We need the block that joins a robot's hub motor to its vertical suspension; 2,000 a year. Two ball bushings, 21 mm outside and 57 mm long, stand upright 88 mm apart, and the circlip grooves in each leave 43.4 mm between them. The motor's fixed axle is 17 mm in diameter with flats 14 mm apart. It lies level, midway between the bushings and 4 mm above their mid-height, with its flats facing up and down over a length of 40 mm. A separate cap, 40 x 50 mm, presses on the upper flat with four M6 screws on 22 x 34 mm centres. The tyre's middle is 48 mm outside the bushings' plane. The block sees up to 39 N m from the overhung wheel and 12 N m of motor torque about the axle.

The bores must be parallel, or the bushings bind, and the axle's seat must be square to them, or the wheel leans. I mill the block from 6061-T6 and cut all three in one set-up.

It is 40 x 116 x 43.3 mm. The height fits between the circlips with 0.1 mm to spare, so the clips alone hold the bushings. Between the two towers a 54 mm wide saddle takes the 50 mm cap, 2 mm clear at each end.

The axle lies in a groove 17.2 mm wide and 6.8 mm deep. The lower flat rests on its floor and stops the axle from turning. The saddle's face is 0.2 mm below the axle's centre, so the cap can squeeze the axle before it touches the block.

The M6 threads are 16 mm deep and leave 9 mm of metal beneath. Walls of 6.5 mm stand between bores and saddle. The motor's 12 N m becomes a tilting moment of 6 N m on each bushing. The wheel's 39 N m puts 19.5 N m on each, square to the first, which makes 20.4 N m together. Catalogues allow a ball bushing of this size, for a 12 mm shaft, only about 11 N m at rest, so the wheel's peak load would dent its tracks. Before the block is made, plain bronze bushings with the same outside, length and grooves must take their place. Their peak pressure is about 3 N/mm², and the wheel's 48 mm offset is well under twice their length, so they don't jam.

The model, in CadQuery:

```python
"""Wheel carrier. Two towers for the ball bushings, and between them a saddle that takes the lower flat of the motor's axle.

The block is drawn with its underside at z = 0 and the axle along x; axle_z, bush_z and carrier_z are heights above the ground that the robot runs on.
"""

import cadquery as cq

ON = (True, True, False)


def four(x, y, about=(0, 0)):
    return [(about[0] + i * x, about[1] + j * y) for j in (-1, 1) for i in (-1, 1)]


tyre_d = 165
axle_z = tyre_d / 2
axle_d = 17
axle_flats = 14
guide_y = 44
bush_d = 21
bush_length = 57
bush_span = 43.4
bush_z = 50
carrier_size, saddle_width = (40, 116, bush_span - 0.1), 54
carrier_z = bush_z + (bush_length - carrier_size[2]) / 2
clamp_gap = 0.4
clamp_holes = four(11, 17)
clamp_thread = 6
groove_width, groove_depth = axle_d + 0.2, (axle_flats - clamp_gap) / 2
saddle_z = axle_z - clamp_gap / 2 - carrier_z
carrier_corner, carrier_tap_depth = 4, 16

width, length, height = carrier_size
saddle = cq.Workplane("XY", origin=(0, 0, saddle_z)).box(width, saddle_width, height, centered=ON)
groove = cq.Workplane("XY", origin=(0, 0, saddle_z - groove_depth)).box(
    width, groove_width, groove_depth, centered=ON
)

carrier = (
    cq.Workplane("XY")
    .box(width, length, height, centered=ON)
    .edges("|Z")
    .fillet(carrier_corner)
    .cut(saddle)
    .cut(groove)
    .copyWorkplane(cq.Workplane("XY", origin=(0, 0, saddle_z)))
    .pushPoints(clamp_holes)
    .hole(clamp_thread, carrier_tap_depth)
    .copyWorkplane(cq.Workplane("XY", origin=(0, 0, height)))
    .pushPoints([(0, -guide_y), (0, guide_y)])
    .cskHole(bush_d, bush_d + 2 * 0.3, 90)
)

result = carrier
```
